The handle of a pool robot swings 18 degrees each way from upright, on a pivot at each foot. A sensor behind the pod's wall reads its angle. Both pivots are to be alike: 100,000 a year.

Datum: the axle's axis; x outward from the foot's middle, y across, z up.
- Axle: 5 mm, fixed, free between x = -26.7 and 9.6.
- Handle tongue: 11 (x) × 8.6 mm, z = 8 to 28, held by a 2.9 × 13 mm screw along y at z = 18.7.
- Trough round the foot: x = -10.5 to 11, y = ±22.5, floor at z = -12. The floor is also the stop.
- Cross wall: x = -13 to -10.5, with an 11.4 mm slot open upward.
- Spring: 7 mm across, 12 mm long, upright on the floor at x = -19, y = 10.
- Magnet: 8 × 5 mm, upright at x = -27.5, y = -11, underside at z = 7.5. There the pod's wall is at x = -35.
- Lift: 40 N upward. Chlorinated water, knocks.

Socket, stops, spring seat and magnet all have to move as one, so I mould them as one piece. PC takes the knocks. The tool parts on the axle's axis, with slides for the bore and the cross screw.

- A hub 10.4 mm across and 35.8 mm long fills the axle's free length and steadies the handle. It passes through the slot in the cross wall.
- The socket takes the tongue with 0.35 mm play on each side across x at its mouth. Lifting bears on the screw: on the front wall alone, 3.2 mm thick with its boss, 40 / (2.9 × 3.2) = 4.3 MPa.
- Two toes, 15 to 20 mm from the axis, are sloped so that each lies flat on the floor at 18 degrees.
- Inside the cross wall a short rocker presses on the spring, and a bridge carries the magnet's cup close to the pod. Turned end for end, the second pivot's spring pushes the other way, so the pair centres the handle.

The part in FreeCAD (millimetres):

```python
"""Handle pivot."""

import math

import FreeCAD as App
import Part
from FreeCAD import Vector

DRAFT, FINE_DRAFT = 1.0, 0.6
WALL = 3.0
THIN_WALL = 2.5
SMALL = 2.9  # thread-forming screws
BOSS = {SMALL: 6.6}
FOOT_X, FOOT_Z, FOOT_SCREW_Z, TONGUE, SOCKET = 93.5, 124, 114.7, (11, 8.6), (16.6, 14)
PIVOT_Z, AXLE_D, HUB_D, HUB_FROM, HUB_TO, HANDLE_SWING = 96, 5, 10.4, 67, 102.8, 18
ROCKER_X, ROCKER_ARM, SPRING = 74.5, 10, (7, 0.6)
MAGNET, MAGNET_AT, CUP_Z, MAGNET_Z = (8, 5), (66, -11), 102, 103.5
ARM_FLOOR = 84


def boss(d, root, tip, x=0, y=0, draft=DRAFT):
    """A drafted boss or core pin, d across at its tip."""
    height = abs(tip - root)
    root_radius = d / 2 + height * math.tan(math.radians(draft))
    return Part.makeCone(root_radius, d / 2, height, Vector(x, y, root), Vector(0, 0, tip - root))


def oblong(x0, x1, y0, y1, z, r=0):
    """A rectangular wire with its corners rounded."""
    if not r:
        return Part.makePolygon([Vector(x0, y0, z), Vector(x1, y0, z), Vector(x1, y1, z), Vector(x0, y1, z), Vector(x0, y0, z)])
    corners = [(x1 - r, y1 - r, 0), (x0 + r, y1 - r, 90), (x0 + r, y0 + r, 180), (x1 - r, y0 + r, 270)]
    arcs = [Part.makeCircle(r, Vector(x, y, z), Vector(0, 0, 1), a, a + 90) for x, y, a in corners]
    edges = []
    for arc, following in zip(arcs, arcs[1:] + arcs[:1]):
        start = arc.valueAt(arc.LastParameter)
        end = following.valueAt(following.FirstParameter)
        edges += [arc, Part.makeLine(start, end)]
    return Part.Wire(edges)


def pad(x0, x1, y0, y1, root, tip, r=0, draft=DRAFT):
    """A drafted rib, block or pocket, true at its root."""
    sections = []
    for z in sorted((root, tip)):
        d = abs(z - root) * math.tan(math.radians(draft))
        sections.append(oblong(x0 + d, x1 - d, y0 + d, y1 - d, z, r - d if r else 0))
    return Part.makeLoft(sections, True, True)


TOE = (15, 20)
FOOT_SCREW_Y = -SOCKET[1] / 2 - 0.7


def toe(y):
    """A point of a pivot's toe, which lies flat on the floor of the pod's arm at the end of the handle's swing."""
    swing = math.radians(HANDLE_SWING)
    return y, PIVOT_Z - (PIVOT_Z - ARM_FLOOR - abs(y) * math.sin(swing)) / math.cos(swing)


def hub_bore(end):
    middle = (HUB_FROM + HUB_TO) / 2
    length = abs(middle - end)
    radius = (AXLE_D + 0.2) / 2
    return Part.makeCone(radius + length * math.tan(math.radians(FINE_DRAFT)), radius, length,
                         Vector(end, 0, PIVOT_Z), Vector(middle - end, 0, 0))


def magnet_arm():
    """The magnet's cup and the bridge that holds it close to the pod's wall."""
    top = MAGNET_Z + 1
    radius = MAGNET[0] / 2 + 1.4
    cup = Part.makeCone(radius, radius - (top - CUP_Z) * math.tan(math.radians(DRAFT)), top - CUP_Z, Vector(*MAGNET_AT, CUP_Z))
    bridge = pad(MAGNET_AT[0], ROCKER_X - 1.5, MAGNET_AT[1] - 2, MAGNET_AT[1] + 2, CUP_Z, top)
    return cup.fuse(bridge)


def make_pivot():
    """Socket for a handle foot on a long hub; two toes stop it, and the rocker carries the spring on one side and the magnet on the other.
    Both pivots have a magnet, so either fits the sensor's side.
    Drawn where it stands in the robot: the brief's datum, the foot's middle on the axle's axis, is at (93.5, 0, 96)."""
    foot = Vector(FOOT_X, 0, 0)
    half, (inner, outer) = SOCKET[0] / 2, TOE
    points = [toe(-outer - 1), toe(-inner), toe(inner), toe(outer + 1), (outer + 1, FOOT_Z), (-outer - 1, FOOT_Z)]
    section = Part.makePolygon([Vector(-half - 1, y, z) for y, z in points + points[:1]])
    keel = Part.Face(section).extrude(Vector(2 * (half + 1), 0, 0))
    keel = keel.common(pad(-half, half, -outer, outer, PIVOT_Z, ARM_FLOOR, 1))
    pivot = pad(-half, half, -outer, outer, PIVOT_Z, PIVOT_Z + THIN_WALL, 1).fuse(keel)
    pivot = pivot.cut(pad(WALL - half, half - WALL, WALL - outer, outer - WALL, ARM_FLOOR, PIVOT_Z, 1))
    pivot = pivot.translated(foot)

    hub = Part.makeCylinder(HUB_D / 2, HUB_TO - HUB_FROM, Vector(HUB_FROM, 0, PIVOT_Z), Vector(1, 0, 0))
    socket = pad(-half, half, -SOCKET[1] / 2, SOCKET[1] / 2, PIVOT_Z, FOOT_Z, 4, FINE_DRAFT).translated(foot)
    screw_boss = Part.makeCone((BOSS[SMALL] + 1) / 2, BOSS[SMALL] / 2, -FOOT_SCREW_Y, Vector(FOOT_X, 0, FOOT_SCREW_Z), Vector(0, -1, 0))
    pivot = pivot.fuse(hub).fuse(socket).fuse(screw_boss).removeSplitter()

    tongue = pad(-TONGUE[0] / 2 - 0.35, TONGUE[0] / 2 + 0.35, -TONGUE[1] / 2 - 0.22, TONGUE[1] / 2 + 0.22, FOOT_Z, PIVOT_Z + 5.5, 0.5, 0.5)
    pivot = pivot.cut(tongue.translated(foot))
    screw = Part.makeCylinder((SMALL + 0.2) / 2, 18, Vector(FOOT_X, -9, FOOT_SCREW_Z), Vector(0, 1, 0))
    pivot = pivot.cut(screw)  # driven with the handle leant to its stop

    rocker = [
        pad(-4, 4, 0, ROCKER_ARM + 4, PIVOT_Z, PIVOT_Z + WALL, 3),
        pad(-1.7, 1.7, MAGNET_AT[1] - 2.6, 0, PIVOT_Z, MAGNET_Z + 2, 1),
        boss(SPRING[0] - 2.6, PIVOT_Z, PIVOT_Z - 2, 0, ROCKER_ARM, 10),
    ]
    for feature in rocker:
        pivot = pivot.fuse(feature.translated(Vector(ROCKER_X, 0, 0)))
    pivot = pivot.fuse(magnet_arm())
    pivot = pivot.fuse(boss(MAGNET[0] + 2.5, MAGNET_Z + 1, MAGNET_Z + MAGNET[1], *MAGNET_AT)).removeSplitter()
    pivot = pivot.cut(boss(MAGNET[0] + 0.1, MAGNET_Z + MAGNET[1], MAGNET_Z, *MAGNET_AT))
    for end in (HUB_FROM, HUB_TO):
        pivot = pivot.cut(hub_bore(end))
    return pivot.removeSplitter()


result = make_pivot()
Part.show(result)
```
